A soft bumper is wanted round each of the four propeller ducts of an indoor quadcopter, 2,000 a year in all. Measure from the rotor axis, with 0° pointing outward.

The duct's outside radius is 22.5 mm within 60° of 0° and 21.8 mm elsewhere. That second part is thin and must not be pressed inward. Upright bosses of 4 mm diameter stand at radius 23 mm, at 0°, ±60° and 180°. Ribs at ±120° reach radius 24.5 mm. The space between base plate and duct lip is 13.5 mm high.

On the front left duct, the next rotor axis lies 57.3 mm away at 113.5°, and it has a bumper too. A hexagonal post, 4 mm over its corners, stands at radius 27.7 mm and 188°. The front right duct is the mirror image, and the rear ducts have no post. Blows come from the outward half. Stocking one spare for all places would help the colleges.

Blows come from outside, so the depth goes there. Five teeth stand at 30.5° spacing. The middle one reaches 31.8 mm from the axis, the outermost two 30.7 mm. The side toward the next duct is plain, at 27.4 mm radius, which leaves 2.5 mm between two bumpers.

The bumper is EVA foam, cut from 13.5 mm sheet so that it fills the space under the lip. That is thick for a steel-rule die, which would squeeze the foam and dish the edges, so it is cut by water jet.

The bore is 0.2 mm smaller in radius than the duct's thick wall, so the foam is stretched on. Recesses for the four bosses stop it turning. From 76° to 156° on each side the bore is relieved to 24.3 mm, where it touches only the ribs and stands off the thin wall.

A 4.6 mm notch clears the post. The profile is the same at top and bottom, so turning it over gives the mirrored place. One shape fits all four ducts.

The model, in OpenSCAD:

```openscad
// Bumper.

$fn = 180;

WHEELBASE = 93;
DIAGONAL_ANGLE = 38;
ROTOR_X = WHEELBASE / 2 * cos(DIAGONAL_ANGLE);
ROTOR_Y = WHEELBASE / 2 * sin(DIAGONAL_ANGLE);
ARM_ANGLE = 23.5;
PROPELLER_D = 40;
TIP_CLEARANCE = 1;
BORE_R = PROPELLER_D / 2 + TIP_CLEARANCE;
STANDOFF_X = 10;
MID_Y = -21.2;
GUARD_WALL = 1.5;
GUARD_ANGLE = 60;  // to each side of the arm
DUCT_SCREW_ANGLES = [0, GUARD_ANGLE, 180, -GUARD_ANGLE];  // three behind the teeth, where the blows come, and one at the arm's root
DUCT_SCREW_R = 23;
BOSS_D = 4;
BUMPER_H = 13.5;
BUMPER_R = 27.4;
BUMPER_STRETCH = 0.2;  // over the duct's guard wall and ribs; the bosses key it
BUMPER_RELIEF_R = 24.3;  // under the lip, the plain side stands off the duct's thin wall
BUMPER_RELIEF_ANGLES = [76, 156];
STANDOFF_NOTCH_D = 4.6;  // clears a middle standoff, so that nothing presses the duct toward its propeller
BUMPER_CORNER_R = 0.4;
CROWN_R = 29.3;  // circle of the tooth tips, set outward along the arm
CROWN_OFFSET = 2.5;
TOOTH_PITCH = 30.5;
NOTCHES = [[0.5, 30.7, 3.2], [1.5, 31.1, 3.8]];  // place in pitches, radius of the centre, radius
SCOOP_ANGLES = [76.5, 84.5];
SCOOP_CENTRE_R = 30.3;
SCOOP_R = 3.4;

bore_r = BORE_R + GUARD_WALL - BUMPER_STRETCH;

function polar(radius, angle) = radius * [cos(angle), sin(angle)];

module round_duct(radius, angles) {
    for (angle = angles)
        rotate(angle) translate([radius, 0]) children();
}

// The toothed side of a disc about the crown's centre
module crown(radius) {
    intersection() {
        translate([CROWN_OFFSET, 0]) circle(radius);
        translate([polar(SCOOP_CENTRE_R, SCOOP_ANGLES[0]).x, -50]) square(100);
    }
}

// All that lies outside the teeth, with the tips' corners rounded
module tooth_gaps() {
    offset(r = -BUMPER_CORNER_R) offset(delta = BUMPER_CORNER_R) {
        difference() {
            crown(CROWN_R + 2);
            translate([CROWN_OFFSET, 0]) circle(CROWN_R);
        }
        for (side = [-1, 1]) {
            for (notch = NOTCHES)
                translate(polar(notch[1], side * notch[0] * TOOTH_PITCH)) circle(notch[2]);
            hull()
                for (angle = SCOOP_ANGLES)
                    translate(polar(SCOOP_CENTRE_R, side * angle)) circle(SCOOP_R);
        }
    }
}

module relief(side) {
    first = BUMPER_RELIEF_ANGLES[0];
    last = BUMPER_RELIEF_ANGLES[1];
    polygon(concat([[0, 0]], [for (angle = [first:2:last]) polar(BUMPER_RELIEF_R, side * angle)]));
    round_duct(bore_r, [side * first, side * last]) circle(BUMPER_RELIEF_R - bore_r);
}

// Five teeth on the outward half, the middle one on +x. As it lies on the front left duct; its neighbours lie the other way up.
module bumper_profile() {
    difference() {
        union() {
            crown(CROWN_R + 1);
            circle(BUMPER_R);
        }
        tooth_gaps();
        for (side = [-1, 1]) relief(side);
        circle(bore_r);
        round_duct(DUCT_SCREW_R, DUCT_SCREW_ANGLES) circle(d = BOSS_D);
        rotate(ARM_ANGLE)
            translate([STANDOFF_X - ROTOR_X, MID_Y + ROTOR_Y])
                circle(d = STANDOFF_NOTCH_D);
    }
}

linear_extrude(BUMPER_H) bumper_profile();
```
